Between the two stages of a planetary gearbox, one part collects the pull of three planet pins and passes it to the next sun gear. It has no bearing of its own, because the gears on both sides must be free to centre it. z = 0 is its face towards the motor.

- Pins: three, evenly spaced on a 13.5 mm radius. Stems 5.02 mm, 4.8 long, with a 0.2 mm root radius; their shoulders rest on z = 0.
- Next sun: enters from the other side with a shank 4.8 mm long. The shank is a 24-tooth module 0.6 gear profile, cut down to 14.425 mm over the tips, roots at 12.9 mm.
- A fixed ring gear, 42.2 mm over its tips, surrounds it.
- The output cage starts at z = 5.55; allow 0.25 mm of drift.
- Torque 15 Nm at worst, 370 N per pin. 600 rpm, greased.
- 1,500 a year.

Load sharing depends on where the three pin holes sit, so the centre bore and the holes are reamed in one set-up, within 0.02 mm. The rest is a plain disc turned from C45, 40 mm across and 5 thick. It floats with 1.1 mm to the ring's teeth and 0.3 mm to the cage at full drift.

The centre is broached to the sun's own tooth form at 14.4 mm, so the shank's tips are 0.025 mm tight and hold it, while the flanks take the torque. The bore between the spaces is 13.2 mm and stays clear of the shank's roots. At 15 Nm the flanks see some 40 MPa if all teeth share and twice that if half do, so the steel needs no hardening.

Each pin hole is 5 H7 with a 0.2 mm chamfer on the side the pin enters. The chamfer clears the pin's root radius and lets its shoulder seat flat.

CAD program (build123d, mm):

```python
"""First carrier."""

from math import acos, cos, degrees, radians, sin, tan
from build123d import *

EDGE = 0.3  # usual chamfer
MODULE, PRESSURE_ANGLE = 0.6, 20
THINNING = 0.012
RING_TEETH, PLANETS = 72, 3
SUN1_TEETH, SUN2_TEETH = 18, 24
PLANET1_TEETH = (RING_TEETH - SUN1_TEETH) // 2
ORBIT1 = MODULE * (SUN1_TEETH + PLANET1_TEETH) / 2
SUN2_SHANK_D = 14.4
SPLINE_BORE = 13.2
PIN_STEM_D = 5
CARRIER_D, CARRIER_T, MOUTH = 40, 5, 0.2  # mouth: chamfer of a pin's hole, and radius at the pin's roots
UP = (Align.CENTER, Align.CENTER, Align.MIN)


def polar(radius, angle):
    return radius * cos(radians(angle)), radius * sin(radians(angle))


def toothed(teeth, inner, flank_from, flank_to, outer, thinning):
    """Sketch with involute flanks between two radii, joined by arcs that reach inner and outer. A tooth points along x."""
    pitch_r, step = MODULE * teeth / 2, 360 / teeth
    base_r = pitch_r * cos(radians(PRESSURE_ANGLE))

    def involute(radius):
        angle = acos(min(base_r / radius, 1))
        return degrees(tan(angle) - angle)

    radii = [flank_from + (flank_to - flank_from) * share for share in (0, 0.1, 0.3, 0.6, 1)]
    flank = [(r, step / 4 - degrees(thinning / 2 / pitch_r) + involute(pitch_r) - involute(r)) for r in radii]
    with BuildSketch() as sketch:
        with BuildLine():
            for middle in (k * step for k in range(teeth)):
                rise = Spline([polar(r, middle - half) for r, half in flank])
                fall = Spline([polar(r, middle + half) for r, half in flank])
                ThreePointArc(rise @ 1, polar(outer, middle), fall @ 1)
                ThreePointArc(fall @ 0, polar(inner, middle + step / 2), polar(flank_from, middle + step - flank[0][1]))
        make_face()
    return sketch.sketch


def spur_teeth(teeth, outer=None):
    pitch_r = MODULE * teeth / 2
    outer = outer or pitch_r + 1.2 * MODULE  # on a gear the turned blank gives the tips
    return toothed(teeth, pitch_r - 1.25 * MODULE, pitch_r * cos(radians(PRESSURE_ANGLE)), outer, outer, THINNING)


def carrier_spline():
    return spur_teeth(SUN2_TEETH, SUN2_SHANK_D / 2)


with BuildPart() as carrier:
    Cylinder(CARRIER_D / 2, CARRIER_T, align=UP)
    Hole(SPLINE_BORE / 2)
    chamfer(carrier.edges().filter_by(GeomType.CIRCLE), EDGE)
    with PolarLocations(ORBIT1, PLANETS), Locations(Rot(180, 0, 0)):
        CounterSinkHole(PIN_STEM_D / 2, PIN_STEM_D / 2 + MOUTH, counter_sink_angle=90)
    extrude(carrier_spline(), CARRIER_T, dir=(0, 0, 1), mode=Mode.SUBTRACT)

result = carrier.part
```
